- The inner face of a small powered cabinet door. It closes the back of the outer skin and gives the lock its hold.
- Datum: hinge axis at half the door's height; x inboard, y forward, z toward the cabin's middle plate.
- Skin: inner face at y 45, free edge at x 207.5. Screw bosses at x 41 and 85, z ±115.5, and at x 187, z ±105.5.
- Two hinge arms, 5 mm thick, lie against this piece's front at z ±115.5 and reach in to x 93.
- Back face at y 29, where it presses a rubber lip round an opening from z −121 to 128.5 and out to x 25.
- The middle plate sags under load; stay below z 132.
- Lock bolt: 8 mm along x, 6 mm along y, centred at x 134, y 36.5. It rises at least to z −119.5.
- A hand may lean on the door's top with 100 N.
- 4,000 a year.

Skin and panel are each too limp alone, so the panel carries a rim that turns the free half of the door into a box. The rim is 2 mm thick at its root and stops 0.2 mm short of the skin. It ends at x 97, because the hinge arms fill the rest.

The plate is 2.5 mm ABS, 188 × 255 mm, moulded so that the rim costs no extra piece. It runs from z −124 to 131: at least 2.5 mm over the rubber lip at both ends, and still clear of the sagging plate.

The lock needs no separate keeper. A notch in the lower rim, 10 to 12 mm wide, lets the bolt in with 0.5 mm behind it. There the bolt holds against 1.5 mm of rim backed by the 2.5 mm plate. The notch is open toward the skin, so it draws with the mould.

Six 3.9 mm holes take the screws; four of them clamp the hinge arms between panel and skin.

CAD program (CadQuery, mm):

```python
"""Door panel. Origin and z are the brief's, but x runs outboard and y rearward, so both change sign."""

import cadquery as cq

FRONT = -260
WALL, SEAM = 3, 3
DRAFT = 1
LOW_SEAM = 360
MID_SEAM = 631
DOOR_H = MID_SEAM - LOW_SEAM - SEAM
PIVOT_X = 209
PIVOT_Y = -212
ARM_Z = 115.5
SAG_ROOM = 3  # between the doors' inner panels and the middle plate, which bows under its load
PANEL_Y, PANEL_T, PANEL_X, PANEL_Z = -241, 2.5, (3, 191), (-124, DOOR_H / 2 - SAG_ROOM)  # the door's inner panel; it is longer toward the middle plate
ARM_SCREWS = (124, 168)
EDGE_SCREW = 22
DOOR_HOLE = 3.9
LATCH_X = 75
LATCH_Y = -248.5


def rounded_rect(width, height, radius):
    return cq.Sketch().rect(width, height).vertices().fillet(radius)


DOOR_FACE = FRONT - PIVOT_Y
DOOR_BACK = PANEL_Y - PIVOT_Y
ARM_BOSSES = [(x - PIVOT_X, z) for x in ARM_SCREWS for z in (ARM_Z, -ARM_Z)]
EDGE_BOSSES = [(EDGE_SCREW - PIVOT_X, z) for z in (ARM_Z - 10, 10 - ARM_Z)]

(x0, x1), middle, high = (x - PIVOT_X for x in PANEL_X), sum(PANEL_Z) / 2, PANEL_Z[1] - PANEL_Z[0]
depth, rim_end = DOOR_BACK - DOOR_FACE - WALL - 0.2, ARM_SCREWS[0] - PIVOT_X - 12

panel = (
    cq.Workplane("XZ", origin=((x0 + x1) / 2, DOOR_BACK, middle))
    .placeSketch(rounded_rect(x1 - x0, high, 6))
    .extrude(PANEL_T)
)

# rim that boxes the door
rim, pocket = (
    cq.Workplane("XZ", origin=((x0 + rim_end) / 2, DOOR_BACK - PANEL_T, middle))
    .placeSketch(rounded_rect(rim_end - x0 - 2 * inset, high - 2 * inset, 6 - inset))
    .extrude(depth - PANEL_T, taper=taper)
    for inset, taper in ((0.2, DRAFT), (2.2, -DRAFT))
)
panel = panel.union(rim).cut(pocket)

# keeper for the latch bolt
keeper = (
    cq.Workplane("XY", origin=(LATCH_X - PIVOT_X, LATCH_Y - PIVOT_Y, 0))
    .polyline([(6, -12), (5, 3.5), (-5, 3.5), (-6, -12)])
    .close()
    .extrude(-DOOR_H)
    .edges("|Z and >Y")
    .fillet(1)
)
panel = panel.cut(keeper)

screw_holes = (
    cq.Workplane("XZ", origin=(0, DOOR_BACK, 0))
    .pushPoints(ARM_BOSSES + EDGE_BOSSES)
    .circle(DOOR_HOLE / 2)
    .extrude(PANEL_T)
)
result = panel.cut(screw_holes)
```
